We need a bearing for the pivots of a delivery robot's wheel rockers. Each sits in a 20 mm bore through a 15 mm aluminium girder, with a 0.5 mm lead-in on both faces. A ground steel journal of 15.94 mm turns in it, a few degrees either way and slowly, greased at assembly. The shaft's shoulder comes up to 2.3 mm from the girder's face and must find a thrust face there with 0.3 mm of end play. Nothing may stand out beyond the girder's other face. The journal ends level with that face, and its last 2 mm are tapered. Radial load is up to 1 kN; side thrust is up to 300 N, from a 5 degree cross slope. Use is indoors, over mopped floors. Eight go into a robot, 480 a year.

A slow swing of a few degrees suits greased bronze better than a rolling bearing, whose balls would work one spot. I use phosphor bronze, turned and reamed in one chucking so that bore and outside are concentric.

The bore is 16 mm, which leaves 0.06 mm on the journal before pressing; the press fit takes up part of that. It is 16.8 mm long, of which the journal's taper leaves 15 mm to bear, so 1 kN gives 1,000 / (16 × 15) = 4.2 MPa, which is low for bronze. The outside is 20.04 mm for a press fit, with a tapered nose of 19.44 mm to start it straight. The body ends 0.2 mm short of the girder's far face.

A flange 28 mm across and 2 mm thick takes the side thrust, leaves the 0.3 mm of end play, and stops the bush at the right depth when it is pressed in.

The model, in CadQuery:

```python
"""Bush. Pressed into a girder; its flange takes the side thrust."""

import cadquery as cq

GIRDER_T = 15
JOURNAL = 16
BUSH_D, BUSH_FLANGE, PRESS = 20, (28, 2), 0.04


def turned(profile):
    """Revolves diameters and heights about z."""
    return (
        cq.Workplane("XZ")
        .polyline([(d / 2, z) for d, z in profile])
        .close()
        .revolve(360, (0, 0), (0, 1))
    )


BUSH_PROFILE = [(BUSH_D - 0.56, GIRDER_T - 0.2), (BUSH_D + PRESS, GIRDER_T - 1.2), (BUSH_D + PRESS, 0), (BUSH_FLANGE[0], 0), (BUSH_FLANGE[0], -BUSH_FLANGE[1])]

result = turned([(JOURNAL, BUSH_PROFILE[0][1]), *BUSH_PROFILE, (JOURNAL, BUSH_PROFILE[-1][1])])
```
